Four of these pins per robot let a suction ring slide up and down under a fixed plastic shroud; that makes 40 a year. All heights are measured down from the shroud's seat.

An M3 × 8 countersunk screw comes through the 4 mm seat from above and holds the pin. The ring's lug has a 5.8 mm hole and is 3.5 mm thick. At rest its underside must be stopped at 15.5 mm. A spring of 6.1 mm inside diameter stands round the pin between lug and seat.

The ring rises 7 mm. At full lift a V-groove in it comes up under the pin: its bottom is then at 19.4 mm, and its sides rise at 30° from the horizontal. If the ring catches on a ridge, each pin takes about 30 N sideways. The pin can only be reached from below while its screw is tightened, in wet and gritty places.

It is a headed pin, turned from 6061 bar, which is light and does not rust. The 5 mm shank gives the lug 0.4 mm of play all round, so the ring can tilt without jamming, and it passes freely inside the spring.

The head stops the lug at 15.5 mm. At 8 mm diameter it overlaps the hole by 1.1 mm all round. It is 1.5 mm thick, which leaves 0.1 mm to the groove's sides at full lift; an off-centre ring touches slightly early.

The M3 thread is 6 mm deep for the screw's 3.5 mm. With 30 N at the lug's lower edge, the bending moment at the seat is 465 N mm. At the pin's end, 0.5 mm lower, it is 450 N mm, about 42 MPa round the thread. The seat does not bear the narrow end of the shank alone: the moment would press the shroud's PA12 with 48 MPa, before the screw's pull is added, and PA12 yields at about 45 MPa, so the pin would work loose. A stainless M3 washer, 7 mm across and 0.5 mm thick, therefore lies between pin and seat, and the pin is 16.5 mm long instead of 17 mm. This brings the 48 MPa down to 15 MPa. The screw is tightened to 0.4 N m; its pull of about 670 N adds 23 MPa, which makes 38 MPa.

The spring's upper end rests on the washer, so it has 0.5 mm less room: 11.5 mm at rest and 4.5 mm at full lift. Its designer is asked to make it 0.5 mm shorter when free, so that it pushes as before, and to keep its closed coils under 4.5 mm. If it stands off centre, one side can hang over the washer's rim, which tilts it by 0.5 mm at most and does no harm.
 A 2.5 mm hexagon socket in the head lets a key hold the pin, which would otherwise turn with its screw.

CAD program (build123d, mm):

```python
"""Guide pin. z = 0 is the underside of its head and z points up, so the shroud's seat is at z = 17, with a washer between it and the pin; shroud_lug_z and guide_z are heights above the ground."""

from build123d import *

UP = (0, 0, 1)
DOWN = (0, 0, -1)
HANG = (Align.CENTER, Align.CENTER, Align.MAX)
pitch = {3: 0.5, 4: 0.7, 5: 0.8, 8: 1.25, 18: 1.5}
shroud_lug_z = 31
guide_d = 5
guide_head_d = 8
guide_head_t = 1.5
guide_z = 14
guide_thread = 6
guide_washer_t = 0.5  # a stainless M3 washer, 7 across, spreads the pin's load on the plastic seat
guide_key, guide_socket_l, guide_pilot_d, guide_pilot_l = 2.5, 2.5, 2.6, 3.5  # a hexagon key holds the pin while its screw is tightened


def on(point, way=UP, x=None):
    """A place whose z points that way."""
    return Plane(origin=point, x_dir=x, z_dir=way).location


def drill(points, d, depth, way=UP):
    with Locations(*[on(p, way) for p in points]):
        Cylinder(d / 2, depth, align=HANG, mode=Mode.SUBTRACT)


def tap(points, d, depth, way=UP):
    """A blind thread, drilled three pitches deeper."""
    drill(points, d, depth, way)
    drill(points, d - pitch[d], depth + 3 * pitch[d], way)


def half_section(*runs):
    """The half section of a round piece, from its (diameter, z) corners."""
    with BuildSketch(Plane.XZ, mode=Mode.PRIVATE) as section:
        with BuildLine():
            Polyline([(d / 2, z) for run in runs for d, z in run], close=True)
        make_face()
    return section.sketch


guide_l = shroud_lug_z - guide_washer_t - guide_z
guide_profile = [(guide_head_d, 0), (guide_head_d, guide_head_t), (guide_d, guide_head_t), (guide_d, guide_l)]


def hex_socket(af, top, depth):
    with BuildSketch(Plane.XY.offset(top), mode=Mode.PRIVATE) as socket:
        RegularPolygon(af / 2, 6, major_radius=False)
    extrude(socket.sketch, amount=-depth, mode=Mode.SUBTRACT)


with BuildPart() as pin:
    revolve(half_section([(0, 0)], guide_profile, [(0, guide_l)]))
    tap([(0, 0, guide_l)], 3, guide_thread)
    drill([(0, 0, 0)], guide_pilot_d, guide_pilot_l, DOWN)
    hex_socket(guide_key, guide_socket_l, guide_socket_l)

result = pin.part
```
